The robot's touchscreen needs a frame that makes it look like one dark glass face. Measure from the middle of the glass, in its plane.

The glass is 217 × 128 and must end flush with your part. Round it the module's case measures 244 × 150 and lies 2.2 mm under the face. The head's cowl leaves an opening of 246 × 152 there, and has four countersunk screws at (±145, ±45), with heads 7 mm across. All of this has to disappear.

The cowl can be recessed to suit you, within a flat field of about 360 × 210 with rounded corners. Technicians must be able to take the frame off to reach the screws. Guests touch it, and staff wipe it with a damp cloth. 3,000 a year.

This is a flat piece with one window, so I cut it by laser from black gloss acrylic. It needs no mould and no paint, and the sheet brings the glassy surface with it.

The thickness follows from the case, which lies 2.2 mm down. A 2 mm sheet comes flush with the glass and stays 0.2 clear of the case. The window is 217.6 × 128.6, which leaves 0.3 mm round the glass.

Outside it measures 350 × 200, with full, rounded corners. That covers the screw heads and leaves a band 52 mm wide at the sides and 24 above and below, measured from the cowl's opening, to stick down. There are no screw holes. Removable tape holds it, so the face stays plain and the frame still comes off for service. The tape takes up height too, so the cowl's recess must lie 2 mm plus the tape's thickness under the face of the glass: 2.2 mm with a 0.2 mm tape. In a recess of only 2 mm the frame would stand proud of the glass by the tape.

The model, in CadQuery:

```python
"""Screen surround."""

import math
import cadquery as cq

FULLNESS = 3.8  # exponent of the plan's superellipse
SURROUND, SURROUND_T, DISPLAY_GLASS = (350, 200), 2, (217, 128)


def plan_point(degrees, half, front, rear):
    c, s = math.cos(math.radians(degrees)), math.sin(math.radians(degrees))
    reach = (abs(c) ** FULLNESS + abs(s) ** FULLNESS) ** (-1 / FULLNESS)
    return (half * c * reach, (rear if s > 0 else front) * s * reach)


def slab(sizes, z0, z1):
    """The frame's rounded outline."""
    points = [plan_point(-90 + 11.25 * k, *sizes) for k in range(32)]
    return (
        cq.Workplane("XY", origin=(0, 0, z0))
        .spline(points, periodic=True, parameters=list(range(33)), makeWire=True)
        .extrude(z1 - z0)
    )


surround = slab((SURROUND[0] / 2, SURROUND[1] / 2, SURROUND[1] / 2), -SURROUND_T, 0).cut(
    cq.Workplane("XY").box(DISPLAY_GLASS[0] + 0.6, DISPLAY_GLASS[1] + 0.6, 10)
)

result = surround
```
